An air cylinder rocks on a pivot between two upright lugs, and you are designing the lug. Both are the same, and we need 4 a year.

Measure from the pivot's axis, x forward. The pivot is a steel sleeve, 11.97 mm across. The base board's top lies 32 mm below it, and the board's rear edge 10 mm behind it. The board is 12 mm thick, with a through mortise 34.2 × 12.2 mm for each lug, centred at x 16 and relieved at its corners. The lugs stand 16 mm apart.

The cylinder points forward and up, and rocks between 24.6° and 31.3°. Its 44 mm square flange starts 23 mm from the pivot, and its 48 mm square body 28 mm from it; both reach out over the lugs. So do the heads of the flange's four screws, which stand 3.3 mm out of its rear face. It pushes each lug with 242 N along its axis and pulls with 207 N. The air is dry, and the joint to the board is permanent.

The push is mostly backward, 32 mm above the board, so the lug needs a long foot rather than a thick one. It is 12 mm MDF, routed in one set-up, with a 56 mm foot. Even if the tenon's root takes the whole moment, 29.6 mm long between its reliefs, the stress is (218 × 34 + 105 × 16) / (12 × 29.6² / 6) = 5 MPa.

The tenon is 34 mm long, as thick as the board, and 11.5 mm deep, so it ends just short of the far face. It has a 1 mm lead-in, and reliefs at its root so that the shoulders seat flat. Glue holds it.

The sleeve's hole is 12.1 mm. The top is rounded at 11.5 mm radius and leaves 5.4 mm of wood over the hole; the back edge leaves 4 mm. From the round top a hollow flank of 48 mm radius falls to a 3 mm toe. It keeps the lug below the flange, screw heads and cylinder that rock over it.

CAD program (CadQuery, mm):

```python
"""Rear lug."""

import math
import cadquery as cq

BOARD = 12  # MDF
TENON_H = 11.5  # ends just short of the far face
TENON_LEAD = 1
RELIEF_R = 2.2  # lets square corners seat in routed ones
REAR_LUG_FOOT = 32
PIVOT_X = 10
PIVOT_HOLE = 12.1
REAR_LUG_L = 56
REAR_LUG_R = 11.5
REAR_LUG_SHOULDER = 15  # degrees above level, where the round top runs into the flank
REAR_LUG_FLANK_R = 48
REAR_LUG_TOE = 3
REAR_LUG_CORNER = 2
REAR_TENON_X, REAR_TENON_L = 16, 34


def heading(degrees):
    return cq.Vector(math.cos(math.radians(degrees)), math.sin(math.radians(degrees)), 0)


back, toe, foot = -PIVOT_X, REAR_LUG_L - PIVOT_X, -REAR_LUG_FOOT
shoulder = heading(REAR_LUG_SHOULDER) * REAR_LUG_R
left, right = REAR_TENON_X - REAR_TENON_L / 2, REAR_TENON_X + REAR_TENON_L / 2
end = foot - TENON_H

lug = (
    cq.Workplane("XY")
    .moveTo(0, REAR_LUG_R)
    .lineTo(back, REAR_LUG_R)
    .lineTo(back, foot)
    .lineTo(left, foot)
    # tenon, with a lead-in at its end and reliefs at its root
    .threePointArc((left + RELIEF_R, foot - RELIEF_R), (left, foot - 2 * RELIEF_R))
    .lineTo(left, end + TENON_LEAD)
    .lineTo(left + TENON_LEAD, end)
    .lineTo(right - TENON_LEAD, end)
    .lineTo(right, end + TENON_LEAD)
    .lineTo(right, foot - 2 * RELIEF_R)
    .threePointArc((right - RELIEF_R, foot - RELIEF_R), (right, foot))
    # toe, flank and round top
    .lineTo(toe, foot)
    .lineTo(toe, foot + REAR_LUG_TOE)
    .radiusArc((shoulder.x, shoulder.y), REAR_LUG_FLANK_R)
    .radiusArc((0, REAR_LUG_R), -REAR_LUG_R)
    .close()
    .moveTo(0, 0)
    .circle(PIVOT_HOLE / 2)
    .extrude(BOARD / 2, both=True)
    .edges("|Z")
    .edges("<X")
    .edges(">Y")
    .fillet(REAR_LUG_CORNER)
)

result = lug
```
